Samples dry on this tray in the lower part of a round vacuum chamber, at up to 200 °C.

Requirements, with heights from the chamber's axis:
- Chamber 225 mm bore, 300 mm deep from the mouth to a flat rear wall.
- The tray slides on two rails whose tops are 73 mm below the axis. They reach from the wall to 64 mm either side of the middle.
- Two more rails, undersides 53 mm below the axis, reach in to 79 mm from the middle. They must stop the tray tipping as it is drawn out.
- All rails run from 28 to 288 mm behind the mouth.
- Load 30 N, spread out.
- Vapour must pass through, and heat must reach the dishes.
- Wiped with alcohol; must not shed or rust.
- 200 a year.

Heat, vapour and wiping call for 304 stainless, here 1 mm sheet, laser cut, folded up on four sides and electropolished so that it wipes clean. The tray is 170 x 260 mm. Its lower bends clear the round wall by about 1.3 mm; a much wider tray would jam at this height.

The lips are 19 mm high in a 20 mm space. They slide with 1 mm of play and reach about 6 mm under the upper rails, which hold the tray down while it hangs out of the mouth. They also stiffen the floor: 30 N across the 128 mm between the rails bends it to about 16 MPa.

Sixty 8 mm holes at 24 mm pitch let vapour through. Their rows end where the supporting rails begin, and well clear of the folds.

CAD program (OpenSCAD, mm):

```openscad
// Lower tray. The origin is in the middle of the floor's underside,
// 73 mm below the chamber's axis; z is up.

$fn = 32;

TRAY_LIP = 19;
TRAY_L = 260;
TRAY_T = 1;
LOWER_TRAY_W = 170;
PERFORATION = 8;
PERFORATION_PITCH = 24;

eps = 0.01;

function arc(r, z, from, to, steps) =
    [for (i = [0 : steps])
        let (a = from + (to - from) * i / steps)
        [r * cos(a), z + r * sin(a)]];

// A flange bent up at a radius of t from a floor that ends at x = 0.
module lip(length, height, t) {
    steps = $fn / 4;
    rotate([90, 0, 0])
        linear_extrude(height = length, center = true)
            polygon(concat(
                [[-eps, 0]],
                arc(2 * t, 2 * t, -90, 0, steps),
                [[2 * t, height], [t, height]],
                arc(t, 2 * t, 0, -90, steps),
                [[-eps, t]]
            ));
}

// A floor with four flanges and relieved corners, by its outside sizes.
// Its children are the openings in the floor, as 2D shapes.
module pan(w, l, height, t) {
    linear_extrude(height = t)
        difference() {
            square([w - 4 * t, l - 4 * t], center = true);
            children();
        }
    for (side = [[w, l, 0], [l, w, 90]], turn = [0, 180])
        rotate([0, 0, side[2] + turn])
            translate([side[0] / 2 - 2 * t, 0, 0])
                lip(side[1] - 4 * t, height, t);
}

width = LOWER_TRAY_W;
columns = floor(width / PERFORATION_PITCH) - 1;
rows = floor(TRAY_L / PERFORATION_PITCH);

pan(width, TRAY_L, TRAY_LIP, TRAY_T)
    for (i = [0 : columns - 1], j = [0 : rows - 1])
        translate([(i - (columns - 1) / 2) * PERFORATION_PITCH,
                   (j - (rows - 1) / 2) * PERFORATION_PITCH])
            circle(d = PERFORATION);
```
